Please design the right front leg of a drone that stands on two legs and a tail fin. Datum: x aft from the spinner's tip, y right from the drone's middle, z up from the lowest point of the radar pod that hangs under the fuselage.

The foot's underside is level at z 100, centred near x 214, y 110, and carries a glued-on sole, 3 mm thick. The root sits on the fuselage's lower right corner. At x 160, 240 and 340 the fuselage has half widths of 64, 77 and 82 and its belly at z 142, 138 and 138; the belly is flat with tight round corners. The shell has two 3.2 mm holes, at x 228 and 260. Their axes pass through y 54, z 156 and run outward and down at 45°. Screws of 2.9 mm come through them from inside.

A hard landing puts 240 N upward on the foot. The leg stays in the airstream at 21 m/s, in rain and sun. We need 60 a year.

The foot stands well outside the root, so a landing mainly bends the leg, and most at the fuselage. I therefore let it grow from a streamlined foot, 119 mm long and 15.5 thick, to a much thicker root that spreads over the fuselage's corner. The section keeps its round nose and thin tail all the way, for the airstream.

Sintered PA12 suits this: the shape is curved everywhere, and the material is tough and needs no tool. The root is cut to the fuselage's surface with 0.1 mm left for adhesive.

The front part of the section is hollow, with a floor 2 mm thick over the sole. The hollow opens at the root, so loose powder can leave. Two solid webs, 8 mm wide, cross it at x 228 and 260, down to z 90; below that the hollow is one room, so powder can pass under them. They stiffen the walls and give the screws 2.3 mm pilot holes in full material. Paint keeps out dirt and sunlight.

I depart from your brief in one size: the foot is at z -27, not at z 100. A leg that stops at z 100 is too short for a drone that carries its pod. Its sole ends at z 97 and the pod at z 0, so the drone would land on the pod, with its legs still 97 mm off the ground. From z 100 the leg therefore goes straight down by another 127 mm, which leaves 30 mm between pod and ground. I ask the designers of the left leg and the tail fin to lengthen theirs by as much.

The added length weighs about 70 g. The foot stays at y 110, so the upward 240 N bends the root no more than it would a short leg. A sideways scrape has a longer arm: 80 N at the sole, a third of the landing load, puts 80 x 130 = 10,400 N mm on the straight part's top. With a section modulus of about 1,650 mm³ that is 6 MPa. The worst place is just under the fuselage, at z 135 and y 78, where the leaning leg is only about 13 mm thick, measured square to its walls. If the scrape pushes the foot outward during a hard landing, the two loads add up there to 80 x 165 + 240 x 32 = 20,900 N mm. With a section modulus of about 1,000 mm³ that is 21 MPa, and sintered PA12 bears about 45.

The model, in CadQuery:

```python
"""Leg right."""

import math
import cadquery as cq

BOND = 0.1  # adhesive line
HULL = [  # x, half width, belly, back, fullness above, fullness below
    (64, 31, 179, 241, 2, 2), (100, 47, 157, 262, 2.2, 2.6), (160, 64, 142, 290, 2.4, 3.8), (240, 77, 138, 317, 2.6, 5),
    (340, 82, 138, 329, 2.8, 5), (450, 84, 142, 329, 3, 4.8), (570, 85, 150, 322, 3, 4.4), (700, 84, 161, 310, 3, 4),
    (850, 74, 175, 298, 2.8, 4), (1000, 56, 196, 285, 2.6, 3.6), (1120, 39, 218, 275, 2.4, 3), (1190, 25, 233, 266, 2.2, 2.4),
    (1220, 15, 238, 260, 2, 2)]
HULL_STATIONS = [64, 78, 97, 121, 150, *range(185, 1106, 40), 1140, 1167, 1189, 1206, 1220]
HULL_DRAFT = 0.053
LEG = [(-27, 110, 154, 273, 16), (100, 110, 154, 273, 16), (116, 99, 161, 280, 17), (132, 82, 172, 292, 21), (145, 64, 183, 303, 28), (157, 46, 182, 310, 40),
       (170, 30, 178, 316, 48)]  # z, y, nose, tail, thickness
LEG_SCREW_X = (228, 260)
LEG_SEAT = (54, 156)


def row_at(rows, station):
    """The row at a station, on curves that pass through all rows and never overshoot them."""
    steps = [b[0] - a[0] for a, b in zip(rows, rows[1:])]
    rates = [[(v - u) / h for u, v in zip(a, b)] for a, b, h in zip(rows, rows[1:], steps)]
    slopes = [rates[0], *([2 * p * q / (p + q) if p * q > 0 else 0 for p, q in zip(a, b)] for a, b in zip(rates, rates[1:])), rates[-1]]
    k = min(max(sum(r[0] <= station for r in rows) - 1, 0), len(steps) - 1)
    h = steps[k]
    t = (station - rows[k][0]) / h
    return [(1 + 2 * t) * (1 - t) ** 2 * a + t * (1 - t) ** 2 * h * p + t * t * (3 - 2 * t) * b + t * t * (t - 1) * h * q
            for a, b, p, q in zip(rows[k], rows[k + 1], slopes[k], slopes[k + 1])]


def evenly(rows, start=None, count=9):
    """Rows at even steps, for a loft that doesn't bulge."""
    start, end = start or rows[0][0], rows[-1][0]
    return [row_at(rows, start + (end - start) * k / (count - 1)) for k in range(count)]


def skin_points(point, station, out, count=15):
    """Points of a clockwise half outline point(station, t), moved out square to the skin but kept in their section."""
    points = []
    for t in (k / (count - 1) for k in range(count)):
        here = cq.Vector(point(station, t))
        along = cq.Vector(point(station, min(t + 0.001, 1))) - cq.Vector(point(station, max(t - 0.001, 0)))
        normal = cq.Vector(-along.y, along.x, 0).normalized()
        slope = (here - cq.Vector(point(station - 0.1, t))).dot(normal) / 0.1
        points.append((here + normal * (out * math.hypot(1, slope))).toTuple()[:2])
    return points


def spline(points):
    return cq.Edge.makeSpline([cq.Vector(p) for p in points], parameters=list(range(len(points))))


def lofted(sections):
    return cq.Workplane(obj=cq.Solid.makeLoft(sections))


def hull_point(x, t):
    """y and z on the right half of the fuselage, from the back (t = 0) to the belly (t = 1)."""
    _, half, belly, back, above, below = row_at(HULL, x)
    sin, cos = math.sin(math.pi * t), math.cos(math.pi * t)
    n = above if cos > 0 else below
    swell = (abs(sin) ** n + abs(cos) ** n) ** (-1 / n)
    y = half * sin * swell
    return y, (back + belly) / 2 + ((back - belly) / 2 - HULL_DRAFT * y) * cos * swell


def hull_points(x, out):
    points = skin_points(hull_point, x, out, count=21)
    return [(0, points[0][1]), *points[1:-1], (0, points[-1][1])]


def hull_section(x, out):
    """The whole section."""
    right = [(x, y, z) for y, z in hull_points(x, out)]
    left = [(x, -y, z) for _, y, z in reversed(right)]
    return cq.Wire.assembleEdges([spline(right), spline(left)])


def hull(out=0.0):
    """The fuselage's body, grown by out."""
    return lofted([hull_section(x, out) for x in HULL_STATIONS])


def thickness_at(u):
    """Half thickness of a four-digit NACA section of thickness 1, at the share u of its chord."""
    return 5 * (0.2969 * math.sqrt(u) - 0.126 * u - 0.3516 * u ** 2 + 0.2843 * u ** 3 - 0.1036 * u ** 4)


def strut_section(row, wall=0.0):
    """A level streamlined section of a leg, fin or blade, or the room inside its wall."""
    z, y, nose, tail, thick = row
    shares = [(1 - math.cos(math.pi * k / 20)) * (0.72 if wall else 1) for k in range(11)]
    half = [(nose + 1.5 * wall + (tail - nose - 1.5 * wall) * u, (thick - 2.8 * wall - 1.2) * thickness_at(u) + 0.6 * math.sqrt(u)) for u in shares]
    points = [(x, y + w, z) for x, w in reversed(half)] + [(x, y - w, z) for x, w in half[1:]]
    return cq.Wire.assembleEdges([spline(points), cq.Edge.makeLine(cq.Vector(points[-1]), cq.Vector(points[0]))])


LEG_WAY = (0, 1, -1)


def make_leg_right():
    webs = (
        cq.Workplane("XY", origin=(0, 0, 90))
        .pushPoints([(x, 0) for x in LEG_SCREW_X])
        .box(8, 130, 100, centered=(True, False, False))
    )
    room = lofted([strut_section(row, 1.8) for row in evenly(LEG, LEG[0][0] + 2, count=24)]).cut(webs)  # powder passes under the webs
    bores = (
        cq.Workplane(cq.Plane((0, *LEG_SEAT), (1, 0, 0), LEG_WAY))
        .pushPoints([(x, 0) for x in LEG_SCREW_X])
        .circle(2.3 / 2)
        .extrude(22)
    )
    return (
        lofted([strut_section(row) for row in evenly(LEG, count=24)])
        .cut(room)
        .cut(hull(BOND))
        .cut(bores)
    )


result = make_leg_right()
```
